Under a circuit board worn on the back of the hand, solder ends stand in a 2 mm gap above a plastic deck. Loose wires, 1 mm thick, lie below the gap, in an open groove 1.4 mm deep in the deck. This part fills the gap and stays on the board. It is the same for both hands of a pair: 20 a year.

Datum: middle of the board, x toward the fingers.

- Board: 81 × 51 mm, corners rounded to 2.5 mm. Solder ends stand 1 mm out of its underside.
- Two posts, 5.5 mm in diameter, rise from the deck through the gap at x −36.8 and x 36.8 mm, on the centre line.
- The board is lowered 7.5 mm ahead of its place and then slid back, with this part on it.
- When the wearer bends the wrist back, the forearm meets the wrist end first. It must not touch the board's bare edge.
- Wires turn upward 3 mm behind the board.
- It must insulate, and must not soak up sweat.

A soft, insulating sheet that takes up no sweat means closed-cell foam. At 2 mm it fills the gap. The solder ends sink in by 1 mm and leave 1 mm below them. The foam is glued to the board's underside, so it stays there when the board slides or comes off. Twenty flat pieces are laser cut, with no die to pay for.

The outline follows the board at the sides and front. At the wrist it stands 2 mm proud, so the forearm meets foam before the board's edge, and the wires behind it still have room to turn. That makes it 83 × 51 mm.

Both posts need a path as the board slides, so each has an open notch 6.5 mm wide, with 0.5 mm free on either side. The rear notch ends round the post's final place. The front one reaches 7.5 mm further in, with its end round x 29.3 mm, because that is where the post stands when the board is first lowered.

The part in CadQuery (millimetres):

```python
"""Foam pad."""

import cadquery as cq

BOARD_L = 81
BOARD_W = 51
BOARD_R = 2.5
PITCH = 2.54
COLUMNS = 30
PAD_T, PAD_PROUD, PAD_NOTCH = 2, 2, 6.5  # white foam over the solder joints, flush with the board's sides; proud at the wrist
BOARD_SLIDE = 7.5


def hole(column, row):
    return (column - (COLUMNS + 1) / 2) * PITCH, row * PITCH / 2


left = -BOARD_L / 2 - PAD_PROUD
right = BOARD_L / 2
left_reach = hole(1, 0)[0] - left
right_reach = right - (hole(COLUMNS, 0)[0] - BOARD_SLIDE)

pad = (
    cq.Workplane("XY")
    .box(BOARD_L + PAD_PROUD, BOARD_W, PAD_T, centered=(True, True, False))
    .edges("|Z")
    .fillet(BOARD_R)
    .translate((-PAD_PROUD / 2, 0, 0))
)
notches = (
    cq.Workplane("XY")
    .pushPoints([(left, 0)])
    .slot2D(2 * left_reach + PAD_NOTCH, PAD_NOTCH)
    .extrude(PAD_T)
    .pushPoints([(right, 0)])
    .slot2D(2 * right_reach + PAD_NOTCH, PAD_NOTCH)
    .extrude(PAD_T)
)

result = pad.cut(notches)
```
